This part stands between a 3 mm shelf and the camera's holder, and ties in the feet of the three posts that carry a mirror above. Camera and mirror must stay in line when the head is knocked.

Datum: its axis and the shelf's top. The shelf has a 6.6 mm centre hole, three 3.4 mm holes on a 26 mm circle at -25, 95 and 215 degrees, and two 3 mm pin holes on a 16 mm circle at -40 and 80. The holder's floor is 4 mm thick and has the same centre and pin holes. A 1/4-inch screw, 31.75 mm long, comes from under the shelf into the camera's 7 mm deep thread.

The posts are 2 mm blades on the rays at 0, 120 and 240 degrees. Each begins 7.5 mm out, spans 7 to 17 mm in height, and has a 3.4 mm hole 11.5 mm out and 12 mm up. A knock loads each with 190 N there, up or down.

Four a year; reflections disturb the camera.

The camera's screw sets the height. At 19 mm it enters the camera by 31.75 - 3 - 19 - 4 = 5.75 mm of the 7 available, and the holder clears the posts by 2 mm.

The blank is turned from 34 mm 6061 with a 6.6 mm bore. Above a 6.5 mm foot, three notches are milled, each with a flat wall 1 mm beside its ray. A blade lies against that wall and is clamped by an M3 screw in a thread 7 mm deep. The cutter leaves a 3 mm radius in the corner. The notch begins 4.5 mm out, so the radius ends just where the blade starts.

Solid metal remains between the notches, and carries the holder and the threads. Three M3 threads from below, 6 mm deep, hold the pillar to the shelf. Two 3 mm holes right through take the pins that fix the camera's direction. Black anodising stops reflections.

CAD program (CadQuery, mm):

```python
"""Camera pillar."""

import math
import cadquery as cq

PITCH = {3: 0.5, 4: 0.7, 5: 0.8, 6: 1.0}
CLEAR = {3: 3.4, 4: 4.5, 5: 5.5, 6: 6.6}
PIN_D = 3
MAST_TOP = 440
BLADE_T = 2
BLADE_LOW = 447
BLADE_ARM = 10
BLADE_TOE, TOE_SCREW_AT, TOE_TAP = 7.5, 11.5, 7
NOTCH_R = 3  # in the corners of the notches
LUG_EYE = BLADE_LOW + BLADE_ARM / 2 - MAST_TOP
PILLAR_D, PILLAR_H, PILLAR_FOOT = 34, 19, 6.5  # above its foot it is notched for the three posts
PILLAR_PCD, PILLAR_PIN_TURN = 16, -40  # two pins through it clock the camera's holder to the shelf
PILLAR_SCREW_PCD, PILLAR_SCREW_TURN, PILLAR_TAP = 26, -25, 6  # three screws from under the shelf


def ring(d, count, start=0):
    return [(d / 2 * math.cos(a), d / 2 * math.sin(a)) for a in (math.radians(start + 360 * k / count) for k in range(count))]


def tapped(places, d, deep):
    """Blind threads, drilled three pitches deeper."""
    thread = places.circle(d / 2).extrude(deep)
    drill = places.circle((d - PITCH[d]) / 2).extrude(deep + 3 * PITCH[d])
    return thread.union(drill)


def notch(corner, reach):
    """What a mill clears from a corner toward +x and +y."""
    x, y = corner
    return (
        cq.Workplane("XY")
        .box(reach - x, reach - y, PILLAR_H, centered=False)
        .edges("<X and <Y")
        .fillet(NOTCH_R)
        .translate((x, y, PILLAR_FOOT))
    )


PILLAR_PINS = ring(PILLAR_PCD, 3, PILLAR_PIN_TURN)[:2]
PILLAR_SCREWS = ring(PILLAR_SCREW_PCD, 3, PILLAR_SCREW_TURN)

PILLAR_NOTCH = (BLADE_TOE - NOTCH_R, -BLADE_T / 2)


def pillar_blank():
    return (
        cq.Workplane("XY")
        .circle(PILLAR_D / 2)
        .extrude(PILLAR_H)
        .edges("%CIRCLE")
        .chamfer(0.5)
        .faces(">Z")
        .workplane(origin=(0, 0, PILLAR_H))
        .hole(CLEAR[6])
    )


post_notch = notch(PILLAR_NOTCH, PILLAR_D / 2)
toe_tap = tapped(
    cq.Workplane("XZ", origin=(0, -BLADE_T / 2, 0)).pushPoints([(TOE_SCREW_AT, LUG_EYE)]),
    3,
    TOE_TAP,
)

pillar = pillar_blank()
for k in range(3):
    pillar = pillar.cut(post_notch.rotate((0, 0, 0), (0, 0, 1), 120 * k))
pillar = pillar.cut(cq.Workplane("XY").pushPoints(PILLAR_PINS).circle(PIN_D / 2).extrude(PILLAR_H))
for k in range(3):
    pillar = pillar.cut(toe_tap.rotate((0, 0, 0), (0, 0, 1), 120 * k))
pillar = pillar.cut(tapped(cq.Workplane("XY").pushPoints(PILLAR_SCREWS), 3, PILLAR_TAP))

result = pillar
```
